- Carries a padded shin support in front of the leg, from a knee drive that lies outside the leg.
- Datum: the drive's inner face, 130 mm below the knee axis and level with that axis fore and aft.
- Drive side: a flat seat 15 mm inboard of the datum face, with two M6 screws one above the other, 36 mm apart, 38 mm behind the axis.
- Shin support: the shin's middle is 89 mm inboard of the datum face. The support's flat front lies 73 mm in front of it and has three M4 threads in a level row, 10 mm apart.
- The support must be adjustable by 15 mm up and down and 10 mm sideways.
- Worst load: 960 N forward at the shin support. Little spring is wanted, since it delays the leg.
- Made for left and right legs, 200 a year in all.

The path runs forward beside the leg and then across its front, so one strip with a single 90 degree bend is enough. It is laser cut 54 wide from 8 mm 6061-T6.

The push acts 70 mm inboard of the strip's middle: 960 × 0.070 = 67 N m. At the two M6 holes 40.8 mm of width is left, which gives 67,000 / (40.8 × 8² / 6) = 154 MPa, of 240 at yield. With the support set 10 mm inward the push gives 960 × 0.080 = 77 N m, and 177 MPa. A 6 mm strip, at 278, would not hold, and it would spring 2.4 times as far.

The inside bend radius is 48 mm, six times the thickness. 6061-T6 bends to 4.5 times, 36 mm. 7075-T6 yields only at 500 MPa, but at 8 mm it needs eight to nine times, 64 to 72 mm, and may crack at 48. A bend that wide would run into the support in its outward setting. The price of 6061 is 4% more spring, since it is that much less stiff.

Nine holes in front, 10 mm apart across and 15 mm in height, set the support's place. Sideways settings use two of its three threads. The outward one needs room beside the strip, which can't stand further out on its seat. A bar that follows the bend 1 mm away in the middle setting would run 6 mm into it, and a shell that reaches back to 20 mm in front of the shin's middle would run 5 mm into the strip's side. So the support's designer is asked for three changes:

- The bar is 10 mm narrower on each side, and ends 34° from the front instead of 40°.
- The shell ends 38 mm in front of the shin's middle instead of 20, and its pad is cut back with it.
- The strap's rivets sit 45° from the front instead of 58°.

Set outward, the bar then stays 1 mm from the bend and the shell 2.6 mm, which leaves room for the 1.5 mm strap on it. Without these changes only the inward setting is free. The radius inside the pad stays 54 mm, so a full shin can be set outward too. It reaches 10 + 54 = 64 mm toward the strip's side, which lies 89 - 15 - 8 = 66 mm from the middle setting. With the strap between them 0.5 mm is left, so on such a shin the strap may rub. The strip is symmetrical about its centre line, so it turns over for the other leg.

The model, in FreeCAD:

```python
"""Knee bracket. Reaches round the front of the shin; nine holes set the support's place.

The origin is the middle of the strip's rear end, on the seat: 51 mm behind the brief's datum and 15 mm inboard of it.
x points forward, z inboard, and y up on the left leg.
"""

from math import radians, sin, cos
import FreeCAD as App
import Part
from FreeCAD import Vector

CLEARANCE = {2.5: 2.9, 3: 3.4, 4: 4.5, 5: 5.5, 6: 6.6, 8: 9}  # ISO 273
CUFF_SCREW_Y = 38
CUFF_PITCH = 36
HOLDER_W = 54
HOLDER_EDGE = 13
CUFF_THREAD = 6
SPACER_T = 15
BRACKET_T, BRACKET_R, BRACKET_FRONT, BRACKET_TAB, BRACKET_PITCH = 8, 48, 73, 36, (10, 15)  # 6061-T6, since 7075-T6 may crack at this radius
SHIN_Z = -89  # the shin's middle, from the knee unit's inner face

HOLDER_HOLES = [(HOLDER_EDGE, -CUFF_PITCH / 2), (HOLDER_EDGE, CUFF_PITCH / 2)]
BRACKET_SIDE = HOLDER_EDGE + CUFF_SCREW_Y + BRACKET_FRONT - BRACKET_R
BRACKET_GRID = -SHIN_Z - SPACER_T  # in front of the shin's middle
BEND_Z = BRACKET_T + BRACKET_R
TAB_X = BRACKET_SIDE + BRACKET_R
TAB_END = BEND_Z + BRACKET_TAB


def at(x, z):
    """A point on the strip's lower long edge."""
    return Vector(x, -HOLDER_W / 2, z)


def bend_arc(r):
    """A quarter turn about the bend's axis, from the strip to the tab."""
    a = radians(45)
    return Part.Arc(at(BRACKET_SIDE, BEND_Z - r),
                    at(BRACKET_SIDE + r * sin(a), BEND_Z - r * cos(a)),
                    at(BRACKET_SIDE + r, BEND_Z)).toShape()


def line(start, end):
    return Part.LineSegment(start, end).toShape()


# Side profile, extruded across the strip's width
profile = Part.Wire([
    line(at(0, 0), at(BRACKET_SIDE, 0)),
    bend_arc(BRACKET_R + BRACKET_T),
    line(at(TAB_X + BRACKET_T, BEND_Z), at(TAB_X + BRACKET_T, TAB_END)),
    line(at(TAB_X + BRACKET_T, TAB_END), at(TAB_X, TAB_END)),
    line(at(TAB_X, TAB_END), at(TAB_X, BEND_Z)),
    bend_arc(BRACKET_R),
    line(at(BRACKET_SIDE, BRACKET_T), at(0, BRACKET_T)),
    line(at(0, BRACKET_T), at(0, 0)),
])
bracket = Part.Face(profile).extrude(Vector(0, HOLDER_W, 0))

# Round the corners at the tab's end and the strip's rear end
corners = [e for e in bracket.Edges
           if abs(e.Length - BRACKET_T) < 0.01 and abs(e.CenterOfMass.z - TAB_END) < 0.01]
bracket = bracket.makeFillet(16, corners)
corners = [e for e in bracket.Edges
           if abs(e.Length - BRACKET_T) < 0.01 and abs(e.CenterOfMass.x) < 0.01]
bracket = bracket.makeFillet(5, corners)

# Holes, with 1 mm to spare at each end
holes = [Part.makeCylinder(CLEARANCE[CUFF_THREAD] / 2, BRACKET_T + 2, Vector(x, y, -1))
         for x, y in HOLDER_HOLES]
for i in (-1, 0, 1):
    for j in (-1, 0, 1):
        place = Vector(TAB_X - 1, j * BRACKET_PITCH[1], BRACKET_GRID + i * BRACKET_PITCH[0])
        holes.append(Part.makeCylinder(CLEARANCE[4] / 2, BRACKET_T + 2, place, Vector(1, 0, 0)))

result = bracket.cut(holes)
Part.show(result)
```
